A toy's trunk has a front and a rear plate, each 3 mm thick, with their inner faces 28 mm apart. Two of these pieces keep the plates in line, while separate metal posts hold them together. Both plates have upright mortises, 3.2 × 8.2 mm, centred 24 mm above the pin on which the trunk rocks 5° each way. A fixed leg between the plates reaches 10 mm above that pin. The nearest post, 5.5 mm across its flats, stands 6.5 mm to the side. The rear plate must still pull off backwards for repair. Mass counts, as the trunk sits high. That makes 4,000 a year.

Since the posts carry the pull, this piece only has to locate. A 3 mm plywood plate, laser-cut, fits the mortises and passes the post with room to spare.

The body is 28 mm long, the same as the gap, so its shoulders meet both plates. At each end an 8 × 3 mm tab enters a mortise with 0.2 mm of play. The front tab is glued; the rear one stays dry, so the back plate pulls straight off.

A height of 16 mm puts the lower edge 16 mm above the rocking pin. That is 6 mm over the leg, and about 5 mm at full rock. A round-ended opening of 20 × 8 mm leaves a 4 mm frame and removes nearly a third of the wood.

The part in build123d (millimetres):

```python
"""Rib. Glued into the torso; its rear tab locates the back plate"""

from build123d import *

PLY = 3
PLY_PLAY = 0.5  # where the plywood's own thickness sets the gap
LEG_FRONT = -17
LEG_BACK = LEG_FRONT + 3 * PLY
FRONT_SPACER, REAR_SPACER = 3, 15
TORSO_BACK = LEG_FRONT - FRONT_SPACER - PLY_PLAY
BACK_FRONT = LEG_BACK + REAR_SPACER + PLY_PLAY
TRUNK_GAP = BACK_FRONT - TORSO_BACK
RIB_H = 16
RIB_TAB = 8

with BuildPart() as rib:
    with BuildSketch():
        Rectangle(TRUNK_GAP, RIB_H)
        Rectangle(TRUNK_GAP + 2 * PLY, RIB_TAB)
        SlotOverall(TRUNK_GAP - 8, RIB_H - 8, mode=Mode.SUBTRACT)
    extrude(amount=PLY)

result = rib.part
```
